Four of these stand on the chassis plate of a mobile robot and carry the electronics shelf, with the upper frame and lamp mast above it. The shelf's underside lies 146 mm above the plate. On the post's axis, an M6 screw comes 12 mm up through a 6.6 mm hole in the plate, and an M6 stud reaches 11.5 mm down from the shelf; each clamps with about 5 kN. When somebody pushes the mast, one post sees up to 250 N along its axis, in either direction. The nearest neighbour is a motor driver, whose case stands 11 mm from the axis of the front posts. The space is dry, and 800 pieces are needed a year.

Strength along the post is no issue: 250 N on the 257 mm² left round the thread is 1 MPa. The clamped end faces and the neighbours set the diameter.

Bright 6061-T6 bar of 19.05 mm can be used as it comes, without turning the outside. After a 0.5 mm chamfer it bears on about 222 mm² round the plate's hole, so 5 kN presses with 23 MPa. It also stays 1.5 mm clear of the driver.

Both ends are faced, which fixes the 146 mm length and keeps the shelf level. Each gets an M6 thread 14 mm deep in an 18 mm drilling. The screw's 12 mm of engagement is twice its diameter, a sound value in aluminium, and it never reaches the thread's end. Both ends are alike, so the post can't be fitted upside down.

The model, in CadQuery:

```python
"""Lower post."""

import math
import cadquery as cq

POST_D = 19.05
LOWER_POST_L = 146
POST_TAP = 14
POST_DRILL = 18


def tapped_hole(d, thread, depth):
    """A blind tapped hole below z = 0: the thread at its major diameter, then the tap drill with its point."""
    r = {3: 2.5, 4: 3.3, 5: 4.2, 6: 5}[d] / 2
    point = r / math.tan(math.radians(59))
    return (
        cq.Workplane("XZ")
        .polyline([(0, 0), (d / 2, 0), (d / 2, -thread), (r, -thread), (r, -depth), (0, -depth - point)])
        .close()
        .revolve(360, (0, 0, 0), (0, 1, 0))
    )


length = LOWER_POST_L

hole = tapped_hole(6, POST_TAP, POST_DRILL)

result = (
    cq.Workplane("XY")
    .circle(POST_D / 2)
    .extrude(length)
    .edges("%CIRCLE")
    .chamfer(0.5)
    .cut(hole.translate((0, 0, length)))
    .cut(hole.rotate((0, 0, 0), (1, 0, 0), 180))
)
```
